- Job: leads cables through a robot joint's hollow motor, and carries the magnetic ring that reports the output's angle.
- Datum: the floor of its seat in the output flange, a 25 mm bore 16 mm deep. The tube turns with this flange.
- From 47 mm on it passes through a rotor with a 27 mm bore, at up to 3,000 rpm.
- The rotor's end holds a 25 mm lip seal at 132.5 to 136.5 mm and a ball bearing of 25 mm bore at 137.5 to 141.5 mm. Both go on from the free end.
- The angle ring has a 24 mm bore and clamps at 151.4 to 157.4 mm.
- A cable liner of 22.28 mm diameter enters each end, 4 mm deep at the flange and 8 mm at the free end.
- The cable bundle is 7.2 mm thick and twists one turn each way.
- Grease on one side of the seal. 1,500 a year.

The lip runs at π × 0.025 × 50 = 3.9 m/s, so its track must be hard and smooth. I turn the tube in 42CrMo4, harden the track by induction, and grind seat, track and tip in one setting so that the angle ring runs true to the flange.

The body is 25.4 mm outside and 22 mm inside, which leaves 0.8 mm all round in the rotor. The seat is 25.04 mm, a press fit. The track is 24.99 mm, so seal and bearing slide on. The tip steps down to 23.99 mm, and the bearing passes over it freely on its way to the track.

Both ends are bored to 22.4 mm for the liners, 0.5 mm deeper than these reach. The wall is thinnest at the tip, 0.8 mm, where the ring grips all round. The tube is 157.5 mm long and ends flush with the ring to within 0.1 mm.

The part in FreeCAD (millimetres):

```python
"""Arm cable tube. The floor of its seat in the flange is at z = -85, and its free end at z = 72.5."""

from math import dist

import FreeCAD as App
import Part
from FreeCAD import Vector

G6 = 0.01  # off the diameter of a ground journal that slides into its bearing
PRESS = 0.04  # on the diameter of the cable tube's seat
LEAD, BREAK = 0.5, 0.3  # lead-in chamfers
BALL_W, SPRING_H, LIP = 7, 1.5, 1.5  # rotor bearings, their wave spring and its shoulder
TAIL_BALL_W, TAIL_RECESS, TAIL_OUT, TUBE_OUT = 4, 4, 3.5, 15.5  # the cable tube's bearing; how far shaft and tube stand over the brake
LINER_L = 8

# z runs along the joint's axis, from the flange toward the tube's free end.
dish_z = -89
cup_z, boss_w = -77, 9
tail_seal_w = 4
rear_ball_z = 27
brake_w = 20
tube_d, tube_bore, tube_seat, tube_tip, tube_z, liner_d = 25.4, 22, 25, 24, -85, 22.4

brake_z = rear_ball_z + BALL_W + SPRING_H + LIP
brake_top = brake_z + brake_w
shaft_end, tube_end = brake_top + TAIL_OUT, brake_top + TUBE_OUT
tail_ball_z = shaft_end - TAIL_RECESS - TAIL_BALL_W
tail_seal_z = tail_ball_z - 1 - tail_seal_w


def chamfered(outline):
    """The corners of an outline of (diameter, z) or (diameter, z, chamfer), as (radius, z)."""
    corners, out = [(p[0] / 2, p[1]) for p in outline], []
    for k, (here, given) in enumerate(zip(corners, outline)):
        if len(given) == 2:
            out.append(here)
            continue
        for other in (corners[k - 1], corners[(k + 1) % len(corners)]):
            share = given[2] / dist(here, other)
            out.append(tuple(a + (b - a) * share for a, b in zip(here, other)))
    return out


def half_section(outline):
    """The face of a turned shape."""
    points = [Vector(r, 0, z) for r, z in chamfered(outline)]
    return Part.Face(Part.makePolygon(points + points[:1]))


def cable_tube_outline():
    """Ground in one setting at its seat in the flange, where the rotor's tail seal and bearing run, and at the tip that carries the encoder's ring."""
    seat, track, tip = tube_seat + PRESS, tube_seat - G6, tube_tip - G6
    (_, nose), (tail, top), (root, _) = cable_tube_journals()
    return [(tube_bore, dish_z + LINER_L + 2), (liner_d, dish_z + LINER_L + 0.5), (liner_d, tube_z),
            (seat, tube_z, LEAD), (seat, nose), (tube_d, nose + 1), (tube_d, tail - 1), (track, tail),
            (track, top), (tip, root), (tip, tube_end, BREAK),
            (liner_d, tube_end), (liner_d, tube_end - LINER_L - 0.5), (tube_bore, tube_end - LINER_L - 2)]


def cable_tube_journals():
    top = tail_ball_z + TAIL_BALL_W + 1
    return (tube_z, cup_z + boss_w + 1), (tail_seal_z - 2, top), (top + 2, tube_end)


outline = cable_tube_outline()

result = half_section(outline).revolve(Vector(0, 0, 0), Vector(0, 0, 1), 360)
Part.show(result)
```
